The shaft asked for here drives both legs of a clockwork walking toy through two eccentrics that must sit exactly half a turn apart without any setting by the assembler. From the motor's middle plane, its 1.6 mm plastic bearings lie at 4.8 to 5.9 mm on the left and 5.0 to 5.9 mm on the right, a gear with a pressed bore fills 0.2 to 4.7 mm on the left, a partition's face is 0.4 mm to the right, and the leg plates run from 6 to 8 mm on each side, with the eccentrics ending at 9.2 mm. It turns at up to 60 rpm with 4.5 N mm, a push on the toy can put 30 N on one leg, and the yearly need is 200,000.

The legs hang outside the bearings, so bending decides the shaft. Steel wire of 1.5 mm is cut and headed to a finished length of 16.6 mm.

Each end has a flat, 0.3 mm deep and 2.2 mm long, and both are on the same side. Two identical eccentrics, one turned over, then come out half a turn apart. The thinnest section is where a flat begins, 6.1 mm from the middle. With 30 N at the middle of the leg plate the moment there is 30 × 0.9 = 27 N mm. On a section modulus of 0.23 mm³ that is about 120 MPa. The full wire is stressed higher, in the left bearing: from that bearing's middle the moment is 30 × 1.65 = 50 N mm, which on 0.33 mm³ is about 150 MPa. Both are well within the steel.

A collar of 2.5 mm diameter runs from 0.3 mm right to 0.2 mm left of the middle. The gear is pressed up to it, which fixes the gear's place, and its other face stops the shaft against the partition after 0.1 mm of play. The ends are chamfered for pressing.

The part in CadQuery (millimetres):

```python
"""Crankshaft."""

import cadquery as cq

CRANK_D = 1.5
CRANK_LONG = 16.6
STOP_PROUD, STOP_LONG = 0.5, 0.5  # the headed collar, up to which the gear is pressed
FLAT, FLAT_LONG = 0.3, 2.2  # one on each end of the crankshaft; they set the eccentrics half a turn apart
SHOULDERS = (-0.3, 4.9)


def crank_flat(z0):
    return (
        cq.Workplane("XY")
        .box(2, 4, FLAT_LONG, centered=(False, True, False))
        .translate((CRANK_D / 2 - FLAT, 0, z0))
    )


def shaft(d, ends, stop):
    """Wire with chamfered ends, and a collar that begins at stop."""
    rod = (
        cq.Workplane("XY", origin=(0, 0, ends[0]))
        .circle(d / 2)
        .extrude(ends[1] - ends[0])
        .faces("<Z or >Z")
        .edges()
        .chamfer(0.2)
    )
    collar = (
        cq.Workplane("XY", origin=(0, 0, stop))
        .circle(d / 2 + STOP_PROUD)
        .extrude(STOP_LONG)
    )
    return rod.union(collar)


def make_crankshaft():
    end = CRANK_LONG / 2
    return (
        shaft(CRANK_D, (-end, end), SHOULDERS[0])
        .cut(crank_flat(-end))
        .cut(crank_flat(end - FLAT_LONG))
    )


result = make_crankshaft()
```
